This part ties together a small two-wheel table robot and carries its electronics. We need 50 a year, for indoor use up to 35 °C. Datum: deck underside, above the middle of the wheel axis; x forward, y left, z up.

- Two servo cases lie against z = 0, each 20.4 deep, from x = -10 to 30.8 and from 1.7 to 37.5 mm either side of centre.
- Their ears have inner faces at y = ±30 and span x = -16.8 to 37.6, z = -0.7 to -19.7.
- A 3.6 mm strap at x = 11 binds servos and deck.
- A 27 mm round foot sits below, centred at x = 62.5. Its socket is 8.3 across and 3.6 deep, with two arms 3.3 wide reaching 11.15 at ±114° from forward. Three M3 screws enter it from above on a 20 mm circle at 180° and ±48°.
- The foot meets the table between x = 55 and 71.7.
- Loads: 130 g on an open top; a 100 N hand at x = 31.3; 50 N inward on each servo at x = 0, passed on through its ears.

The deck, servo seats and foot joint come as one PLA filament print. With the top face on the bed, everything else grows upward without supports.

The deck is 5 mm thick. With the foot's front edge carrying, the hand puts about 44 N on it, which bends the narrow part ahead of the servos to about 7 MPa, taken as solid.

Four posts, 6 x 7 mm and 20 long, stand 41.6 apart, which gives each case 0.4 mm play per end. Their outer faces are at y = ±30, so the ears stop against them. The rear pair is nearer the load and takes 36 N each; at a post's tip that gives about 14 MPa, across the layers. A 3 mm blend thickens each root on its inner face. The tips are chamfered to lead the cases in.

An 8 mm spigot, 3 high, has two 3 mm keys that fit the socket one way only and line up the screws. The holes are 3.4 mm, clear of an M3 thread.

CAD program (CadQuery, mm):

```python
"""Chassis. Deck plate with four posts that seat the servos and a keyed spigot for the foot; its underside is z = 0."""

import math
import cadquery as cq

CASE_L = 40.8
SHAFT_FROM_END = 10
CASE_MID = CASE_L / 2 - SHAFT_FROM_END
EAR_Z = 28.3
PRINT_EDGE = 0.4
DECK_T = 5
PLATE_HALF = 32
PLATE_CORNERS = [(-19.5, 0, 150), (-17, 30.8, 3), (-7, PLATE_HALF, 30), (27, PLATE_HALF, 30), (37.5, 31, 3), (38.5, 23, 4), (63, 21, 40), (76, 16, 11), (80, 0, 28)]
SERVO_Y = 1.7  # from the centre line to each servo's bottom
SEAT_L, POST_L, POST_W, POST_R, POST_H = CASE_L + 0.8, 6, 7, 1.2, 20
POST_ROOT = 3  # blend at each post's inner face
FOOT_X = 62.5
FOOT_SCREW_CIRCLE, FOOT_SCREW_ANGLES = 20, (48, 180, -48)
FOOT_CLEARANCE = 3.4
SPIGOT_D = 8
SPIGOT_H = 3
KEY_W, KEY_REACH, KEY_R = 3, 11, 1  # its two keys let the foot on one way only, with the screw holes in line


def polar(radius, degrees):
    return radius * math.cos(math.radians(degrees)), radius * math.sin(math.radians(degrees))


FOOT_SCREWS = [polar(FOOT_SCREW_CIRCLE / 2, angle) for angle in FOOT_SCREW_ANGLES]
KEY_ANGLE = (FOOT_SCREW_ANGLES[0] + FOOT_SCREW_ANGLES[1]) / 2  # to each side, midway between two screws


def spigot_outline(play=0):
    """The round spigot with its two keys; with play, the socket that takes it."""
    outline = cq.Sketch().circle(SPIGOT_D / 2)
    for angle in (KEY_ANGLE, -KEY_ANGLE):
        outline = outline.push([polar(KEY_REACH / 2, angle)]).rect(KEY_REACH, KEY_W, angle).reset()
    outline = outline.clean().vertices().filter(lambda corner: abs(corner.Center().y) > KEY_R).fillet(KEY_R).reset()
    if play:
        outline = outline.wires().offset(play / 2).reset().clean()
    return outline


corners = PLATE_CORNERS[::-1] + [(x, -y, radius) for x, y, radius in PLATE_CORNERS[1:-1]]
post_face = SERVO_Y + EAR_Z

outline = cq.Sketch().polygon([corner[:2] for corner in corners + corners[:1]])
for x, y, radius in corners:
    outline = outline.reset().vertices(cq.selectors.NearestToPointSelector((x, y, 0))).fillet(radius)
outline = outline.reset()
chassis = cq.Workplane("XY").placeSketch(outline).extrude(DECK_T).faces(">Z").chamfer(PRINT_EDGE)

posts = (
    cq.Workplane("XY", origin=(CASE_MID, 0, 0))
    .rarray(SEAT_L + POST_L, 2 * post_face - POST_W, 2, 2)
    .rect(POST_L, POST_W)
    .extrude(-POST_H)
    .edges("|Z")
    .fillet(POST_R)
    .faces("<Z")
    .chamfer(PRINT_EDGE)  # lead-in for the cases and ears
)
chassis = chassis.union(posts)

inner = post_face - POST_W
root_y = inner + (POST_R - POST_ROOT) / 2
roots = (
    cq.Sketch()
    .push([(-root_y, -POST_ROOT / 2), (root_y, -POST_ROOT / 2)])
    .rect(POST_ROOT + POST_R, POST_ROOT)
    .reset()
    .push([(inner - POST_ROOT, -POST_ROOT), (POST_ROOT - inner, -POST_ROOT)])
    .circle(POST_ROOT, mode="s")
    .reset()
)
for way in (-1, 1):  # the tie draws the ears against the posts
    chassis = chassis.union(
        cq.Workplane("YZ", origin=(CASE_MID + way * (SEAT_L + POST_L) / 2, 0, 0))
        .placeSketch(roots)
        .extrude(POST_L / 2, both=True)
    )

spigot = (
    cq.Workplane("XY", origin=(FOOT_X, 0, 0))
    .placeSketch(spigot_outline())
    .extrude(-SPIGOT_H)
    .faces("<Z")
    .chamfer(PRINT_EDGE)
)
chassis = chassis.union(spigot)

result = (
    chassis.faces(">Z")
    .workplane(origin=(FOOT_X, 0, DECK_T))
    .pushPoints(FOOT_SCREWS)
    .cskHole(FOOT_CLEARANCE, FOOT_CLEARANCE + 2 * PRINT_EDGE, 90)
)
```
